Two identical covers close a scooter's motor wheel and carry it on its standing axle. Distances are from the wheel's middle plane.

- Rim: joint face at 16.5 mm, bore 85 mm with a 0.8 mm chamfer that holds a bead of sealant round the spigot, six M4 threads on a 92 mm circle for countersunk screws 10 mm long. A steel ring inside ends at 13.3 mm.
- Tyre: its bead, from radius 47 outward, must be held in at 16.5 mm.
- Bearing: 17 x 30 x 7, from 23 to 30 mm. The outer race turns with the cover and must not creep when warm; the inner race, 21.2 mm across, stands still.
- Stator wiring reaches about 22.5 mm, between radii 20 and 38.
- Fork face: 36 mm.
- Load: 638 N through the bearing, more over kerbs; rain and splash.
- 60,000 covers a year.

The bearing sits further out than the rim, and wiring fills the space between. That makes the cover a dome on a flat flange. Die-cast A380 gives it a 2.2 mm wall and six ribs, 1.8 mm thick, from the bearing boss to the dome. The ribs start at 23.5 mm, above the wiring.

The inner side is turned in one chucking, so pocket and spigot share an axis. The spigot, 84.94 mm across, centres the cover in the rim and stops 0.3 mm short of the steel ring. The 106 mm flange is 3.5 mm thick, takes the countersinks and reaches 6 mm over the tyre's bead.

The pocket is 0.02 mm tight on the race. Aluminium outgrows that in about 65 K, so a groove 3 mm wide and 0.1 mm deep holds retaining compound. The pocket's floor is relieved by 0.3 mm to miss the inner race, and the 21.6 mm opening is a little wider than that race. The outside ends at 31.6 mm, clear of the fork, and is painted.

CAD program (CadQuery, mm):

```python
"""Cover."""

from math import atan2, degrees, hypot, radians, tan
import cadquery as cq

FLANGE_R, FLANGE_Z, FLANGE_EDGE = 53, 20, 0.8
DOME_FOOT_R, DOME_R, DOME_Z = 43.3, 37.6, 30.5
DOME_FOOT_BLEND, DOME_BLEND = 1.5, 3
BOSS_FOOT_R, BOSS_R, BOSS_Z = 20.6, 19, 31.6
OPENING_D = 21.6
COVER_WALL = 2.2
SPIGOT_L, SPIGOT_PLAY = 2.9, 0.06
HUB_R, HUB_Z = 18, 21.7                 # bearing boss inside the dome
RIBS, RIB_W, RIB_Z = 6, 1.8, 23.5
RELIEF_D, RELIEF = 26.5, 0.3            # keeps the pocket's floor off the inner race
POCKET_PRESS = 0.02                     # fine bored to 0.005 each way
LOCK_W, LOCK_T, LOCK_RAMP = 3, 0.1, 0.5     # groove for the retaining compound, which holds the race when the cover is warm
DRAFT = 3                               # inside faces of the die castings
CAST_BLEND = 0.8                        # their inside corners
STOCK = 0.4                             # left on cast faces that are machined
LEAD_IN = 0.5
NOSE = 0.2                              # radius that the lathe leaves in corners
SCREWS, SCREW_R = 6, 46
CLEARANCE_D, SINK_D, SINK_Z = 4.5, 8, 19.6
RIM_HALF = 16.5
RING_OD = 85
BEARING_OD = 30
BEARING_W = 7
BEARING_Z = 23                                      # their inner faces


def slope(angle):
    return tan(radians(angle))


def outline(*points):
    """A closed profile through these points."""
    return cq.Sketch().polygon([*points, points[0]])


def round_corners(sketch, radius, *points):
    """Round the sketch's vertices that lie at these points."""
    for p in points:
        sketch.reset().vertices(cq.selectors.NearestToPointSelector((*p, 0))).fillet(radius)
    return sketch.reset()


def turned(sketch):
    """The profile, radius by height, revolved about Z."""
    return cq.Workplane("XZ").placeSketch(sketch).revolve(360, (0, 0, 0), (0, 1, 0))


SPIGOT_R = (RING_OD - SPIGOT_PLAY) / 2
SPIGOT_Z = RIM_HALF - SPIGOT_L
POCKET_R = (BEARING_OD - POCKET_PRESS) / 2
POCKET_Z = BEARING_Z + BEARING_W
CEILING_Z = DOME_Z - COVER_WALL
LOCK_Z = BEARING_Z + BEARING_W / 2
LOCK_GROOVE = [(POCKET_R, LOCK_Z - LOCK_W / 2 - LOCK_RAMP), (POCKET_R + LOCK_T, LOCK_Z - LOCK_W / 2),
               (POCKET_R + LOCK_T, LOCK_Z + LOCK_W / 2), (POCKET_R, LOCK_Z + LOCK_W / 2 + LOCK_RAMP)]


def joins_rib(edge):
    """Whether a rib meets the inside of the casting at this edge."""
    c = edge.Center()
    if hypot(c.x, c.y) < HUB_R - 1 or c.z < RIB_Z - 0.01:
        return False
    if abs(degrees(atan2(c.y, c.x)) % (360 / RIBS) - 180 / RIBS) > 6:
        return False
    # The long lower edges of the ribs stay sharp
    return c.z > RIB_Z + 0.01 or edge.Length() < 2 * RIB_W


def cover_casting():
    """The cover as it leaves the die, with stock on flange, spigot, pocket and opening."""
    lean = (DOME_FOOT_R - DOME_R) / (DOME_Z - FLANGE_Z)
    inside_r = DOME_FOOT_R - COVER_WALL * hypot(1, lean)
    joint = RIM_HALF - STOCK
    edge = (FLANGE_R - (FLANGE_Z - joint) * slope(DRAFT), FLANGE_Z)
    knee = (inside_r - 1.5 * lean, FLANGE_Z + 1.5)
    eave = (inside_r - (CEILING_Z - FLANGE_Z) * lean, CEILING_Z)
    root = (HUB_R + (CEILING_Z - HUB_Z) * slope(DRAFT + 1), CEILING_Z)
    floor = (POCKET_R - STOCK - (POCKET_Z - HUB_Z) * slope(DRAFT), POCKET_Z - STOCK)
    nook = (SPIGOT_R + STOCK + SPIGOT_L * slope(2 * DRAFT), joint)
    section = outline(
        (OPENING_D / 2 - STOCK - 0.2, BOSS_Z), (OPENING_D / 2 - STOCK, floor[1]), floor, (POCKET_R - STOCK, HUB_Z),
        (HUB_R, HUB_Z), root, eave, knee, (knee[0] + 0.5, SPIGOT_Z - STOCK), (SPIGOT_R + STOCK, SPIGOT_Z - STOCK), nook,
        (FLANGE_R, joint), edge, (DOME_FOOT_R, FLANGE_Z), (DOME_R, DOME_Z), (BOSS_FOOT_R, DOME_Z), (BOSS_R, BOSS_Z))
    round_corners(section, DOME_BLEND, (DOME_R, DOME_Z))
    round_corners(section, DOME_FOOT_BLEND, (DOME_FOOT_R, FLANGE_Z), eave, root)
    round_corners(section, FLANGE_EDGE, edge, floor, nook, (BOSS_FOOT_R, DOME_Z), (BOSS_R, BOSS_Z))
    cover = turned(section)
    # Ribs from the bearing boss to the dome's wall
    length, height = DOME_FOOT_R - HUB_R, DOME_Z - RIB_Z
    spread = 2 * height * slope(DRAFT + 1)
    room = cq.Solid.makeCone(DOME_FOOT_R - 1, DOME_R - 1 + lean, DOME_Z - FLANGE_Z - 1, cq.Vector(0, 0, FLANGE_Z))
    rib = (
        cq.Workplane("XY", origin=(HUB_R - 0.5 + length / 2, 0, RIB_Z))
        .rect(length, RIB_W)
        .workplane(offset=height)
        .rect(length + spread, RIB_W + spread)
        .loft(ruled=True)
        .intersect(room)
    )
    ribs = cq.Workplane("XY").newObject(
        [rib.rotate((0, 0, 0), (0, 0, 1), (i + 0.5) * 360 / RIBS).val() for i in range(RIBS)])
    return cover.union(ribs).edges().filter(joins_rib).fillet(CAST_BLEND)


def make_cover():
    # Joint face and spigot, turned
    joint = outline(
        (HUB_R, 0), (FLANGE_R + 1, 0), (FLANGE_R + 1, RIM_HALF), (SPIGOT_R, RIM_HALF), (SPIGOT_R, SPIGOT_Z + LEAD_IN),
        (SPIGOT_R - LEAD_IN, SPIGOT_Z), (HUB_R, SPIGOT_Z))
    round_corners(joint, 2 * NOSE, (SPIGOT_R, RIM_HALF))
    # Pocket for a 6903 bearing, and the opening
    pocket = outline(
        (0, HUB_Z - 1), (POCKET_R + LEAD_IN + 1, HUB_Z - 1), (POCKET_R, HUB_Z + LEAD_IN), *LOCK_GROOVE, (POCKET_R, POCKET_Z),
        (RELIEF_D / 2, POCKET_Z), (RELIEF_D / 2 - RELIEF, POCKET_Z + RELIEF), (OPENING_D / 2, POCKET_Z + RELIEF),
        (OPENING_D / 2, BOSS_Z + 1), (0, BOSS_Z + 1))
    round_corners(pocket, NOSE, (POCKET_R, POCKET_Z))
    cover = cover_casting().cut(turned(joint)).cut(turned(pocket))
    # The countersinks bite a little into the foot of the dome
    sinks = cq.Workplane("XY", origin=(0, 0, SINK_Z))
    depth = FLANGE_Z - SPIGOT_Z
    cover = cover.cut(sinks.polarArray(SCREW_R, 0, 360, SCREWS).circle(SINK_D / 2).extrude(depth))
    return (
        cover.copyWorkplane(cq.Workplane("XY", origin=(0, 0, SINK_Z)))
        .polarArray(SCREW_R, 0, 360, SCREWS)
        .cskHole(CLEARANCE_D, SINK_D, 90, depth)
    )


result = make_cover()
```
